We need one threaded stand-off that does three jobs on the stacker, 900 a year in all.

Four hold the plastic side covers: from a 6 mm steel frame to the cover's inner face, 29.3 mm away. Four carry a 4 mm mounting plate whose back must sit 29 mm off a 3 mm steel box wall. One carries a gas strut, with its eye's seat 29 mm from a 3 mm steel cover end.

All take M8 screws, which reach 12 to 17 mm into the stand-off. The strut pushes sideways with 350 N, 6 mm beyond the seat. The side frames can't be reached from behind once the truck is built, and the box and its cover must have no through-holes here. Indoor use.

One length serves all three places: 29 mm is exact for the plate and the strut, and leaves the cover 0.3 mm of play. Because no nut or screw head can go behind the sheets, the stand-off is welded on. S235 welds well to them and is coated along with them.

It is turned from 20 mm bar and tapped M8 right through, so it has no wrong end and the longest screw can't bottom. The shortest engagement, 12 mm, is one and a half diameters.

The strut is the worst load: 350 N x 35 mm = 12.3 Nm at the weld. On a 20 mm round with an 8 mm hole that is 16 MPa. The 20 mm end also gives a cover or plate a broad seat round the screw. Chamfers of 0.5 mm take off the sharp rims.

The part in build123d (millimetres):

```python
"""Boss."""

from math import acos, sin, tan
from build123d import *

BOSS_L = 29


def shape(*corners):
    """The face inside corners (x, y) or (x, y, radius)."""
    points, edges, ends = [Vector(c[0], c[1]) for c in corners], [], []
    for k, corner in enumerate(corners):
        p = points[k]
        back, on = (points[k - 1] - p).normalized(), (points[(k + 1) % len(points)] - p).normalized()
        radius, half = corner[2] if len(corner) > 2 else 0, acos(max(-1, min(1, back.dot(on)))) / 2
        ends.append((p + back * (radius / tan(half)), p + on * (radius / tan(half))))
        if radius:
            edges.append(Edge.make_three_point_arc(ends[k][0], p + (back + on).normalized() * (radius / sin(half) - radius), ends[k][1]))
    edges += [Edge.make_line(ends[k - 1][1], ends[k][0]) for k in range(len(ends)) if (ends[k - 1][1] - ends[k][0]).length > 1e-6]
    face = Face(Wire.combine(edges)[0])
    return face if face.normal_at().Z > 0 else -face


def turned(*corners, mode=Mode.ADD):
    """Revolves the corners (radius, z) about z."""
    revolve(Plane.XZ * shape(*corners), Axis.Z, mode=mode)


with BuildPart() as part:
    turned((4, 0), (9.5, 0), (10, 0.5), (10, BOSS_L - 0.5), (9.5, BOSS_L), (4, BOSS_L))

result = part.part
```
